This link joins a robot wrist's two actuators and brings them oil at 155 bar. Datum: its centre. The pitch axis runs along z at x = −120, the yaw axis along y at x = +120.

- Each actuator has a flat foot, 148 × 80, 75 from its axis. It has M10 threads at ±56 across its axis and ±25 along it, 8 mm dowels at ±56, and oil ports at ±11.1 across.
- Pitch valve, on the face z = 75: ports at x 8, y ±11.1; M8 at x 24, y ±38.
- Yaw valve, on y = 75: ports at x 20, z ±11.1; M8 at x 4, z ±38.
- Sensor brackets on z = 75 and y = −75: M8 at x ∓25, ±42; 6 mm dowels at x ∓20, ±28.

Each actuator stalls at 1.21 kN m. Weight counts, as this hangs at the arm's end. 250 a year.

The feet are 90 mm apart and the side faces 150, so the link is a 150 × 150 × 90 block. In aluminium that is 5.5 kg; steel would hang 16 kg on the end of the arm. It is milled and drilled from five sides.

Drilling the oil ways inside saves four hoses. For each actuator two 6 mm holes run in from its foot and meet two 6.5 mm holes from its valve's face. The pitch and yaw ways cross in the middle of the block, 12 mm apart in x, which leaves 5.5 mm of metal between the circuits. Each port at a foot has a seat for an O-ring.

Long M10 screws go right through from the opposite face, with heads sunk 16 mm so that the other actuator can sit flat over them. Each set spans 112 mm across its axis but only 50 along it, where the other actuator's stall torque adds about 12 kN to a screw. The four edges along x have a 10 mm radius.

The model, in CadQuery:

```python
"""Wrist link."""

import math
import cadquery as cq

PITCH_TO_YAW = 240
WRIST_BLOCK, WRIST_CORNER = 150, 20
LINK_THICK, LINK_SCREWS_AT = PITCH_TO_YAW - WRIST_BLOCK, [(u, w) for u in (-56, 56) for w in (-25, 25)]
BRACKET_FOOT = (78, 112)
BRACKET_SCREW_AT = 42
BRACKET_DOWEL_AT = (100, 28)
VALVE_PORT = 11.1
SMALL_PORT_DEEP = 12
SMALL_SCREW_DEEP = 28
SMALL_SCREW_AT = 38
PITCH_VALVE_AT = 116
YAW_VALVE_AT = 152
SMALL_WAY = 6
PORT_RING_SEAT = (13.2, 1.5)
M10_CLEAR, M10_COUNTERBORE = 11, 18
M8_PITCH = 1.25
PAIR = (-1, 1)

WRIST_PORTS = [(0, k * VALVE_PORT) for k in PAIR]
LINK_DOWELS_AT = [(0, k * LINK_SCREWS_AT[-1][0]) for k in PAIR]
LINK_HALF, LINK_SIDE, LINK_AT = LINK_THICK / 2, WRIST_BLOCK / 2, PITCH_TO_YAW / 2
LINK_PITCH_VALVE, LINK_YAW_VALVE, BRACKET_SCREW_X = PITCH_VALVE_AT - LINK_AT, YAW_VALVE_AT - LINK_AT, sum(BRACKET_FOOT) / 2

# The faces that are drilled, each with its normal outward
RIGHT = cq.Workplane("YZ", origin=(LINK_HALF, 0, 0))
LEFT = cq.Workplane("ZY", origin=(-LINK_HALF, 0, 0))
TOP = cq.Workplane("XY", origin=(0, 0, LINK_SIDE))
BACK = cq.Workplane("ZX", origin=(0, LINK_SIDE, 0))
FRONT = cq.Workplane("XZ", origin=(0, -LINK_SIDE, 0))


def drilled(body, face, points, d, depth, seat=(0, 0)):
    """Blind holes with a drill point; seat is the diameter and depth of a wider mouth."""
    seat_d, sink = seat
    mouth = [(seat_d / 2, 1), (seat_d / 2, -sink), (d / 2, -sink)] if sink else [(d / 2, 1)]
    tip = d / 2 / math.tan(math.radians(59))
    cutter = (
        cq.Workplane("XZ")
        .polyline([(0, 1), *mouth, (d / 2, -depth), (0, -depth - tip)])
        .close()
        .revolve(360, (0, 0, 0), (0, 1, 0))
        .val()
    )
    return body.copyWorkplane(face).pushPoints(points).cutEach(lambda place: cutter.moved(place), True)


def tapped(body, face, points, size, pitch, thread):
    return drilled(body, face, points, size - pitch, thread + math.ceil(3 * pitch), seat=(size, thread))


def dowel_holes(body, face, points, d, half):
    return drilled(body, face, points, d, half + 1)


link = (
    cq.Workplane("YZ")
    .rect(WRIST_BLOCK, WRIST_BLOCK)
    .extrude(LINK_HALF, both=True)
    .edges("|X")
    .fillet(WRIST_CORNER / 2)
)

# pitch ring screws, yaw ring screws
for face in (RIGHT, LEFT):
    link = link.copyWorkplane(face).pushPoints(LINK_SCREWS_AT).cboreHole(M10_CLEAR, M10_COUNTERBORE, 16)

# pitch ports, yaw ports
link = drilled(link, LEFT, WRIST_PORTS, SMALL_WAY, LINK_HALF + LINK_PITCH_VALVE + SMALL_PORT_DEEP + 2, PORT_RING_SEAT)
link = drilled(link, RIGHT, WRIST_PORTS, SMALL_WAY, LINK_HALF - LINK_YAW_VALVE + SMALL_PORT_DEEP + 2, PORT_RING_SEAT)

# pitch galleries, yaw galleries
link = drilled(link, TOP, [(LINK_PITCH_VALVE + SMALL_PORT_DEEP, k * VALVE_PORT) for k in PAIR], SMALL_WAY + 0.5, LINK_SIDE + 2)
link = drilled(link, BACK, [(k * VALVE_PORT, LINK_YAW_VALVE - SMALL_PORT_DEEP) for k in PAIR], SMALL_WAY + 0.5, LINK_SIDE + 2)

# pitch manifold screws, yaw manifold screws
link = tapped(link, TOP, [(LINK_PITCH_VALVE + SMALL_SCREW_DEEP, k * SMALL_SCREW_AT) for k in PAIR], 8, M8_PITCH, 22)
link = tapped(link, BACK, [(k * SMALL_SCREW_AT, LINK_YAW_VALVE - SMALL_SCREW_DEEP) for k in PAIR], 8, M8_PITCH, 22)

# pitch bracket screws, yaw bracket screws
link = tapped(link, TOP, [(BRACKET_SCREW_X - LINK_AT, k * BRACKET_SCREW_AT) for k in PAIR], 8, M8_PITCH, 22)
link = tapped(link, FRONT, [(LINK_AT - BRACKET_SCREW_X, k * BRACKET_SCREW_AT) for k in PAIR], 8, M8_PITCH, 22)

# pitch ring dowels, yaw ring dowels
link = dowel_holes(link, LEFT, LINK_DOWELS_AT, 8, 8)
link = dowel_holes(link, RIGHT, LINK_DOWELS_AT, 8, 8)

# pitch bracket dowels, yaw bracket dowels
link = dowel_holes(link, TOP, [(BRACKET_DOWEL_AT[0] - LINK_AT, k * BRACKET_DOWEL_AT[1]) for k in PAIR], 6, 6)
link = dowel_holes(link, FRONT, [(LINK_AT - BRACKET_DOWEL_AT[0], k * BRACKET_DOWEL_AT[1]) for k in PAIR], 6, 6)

result = link
```
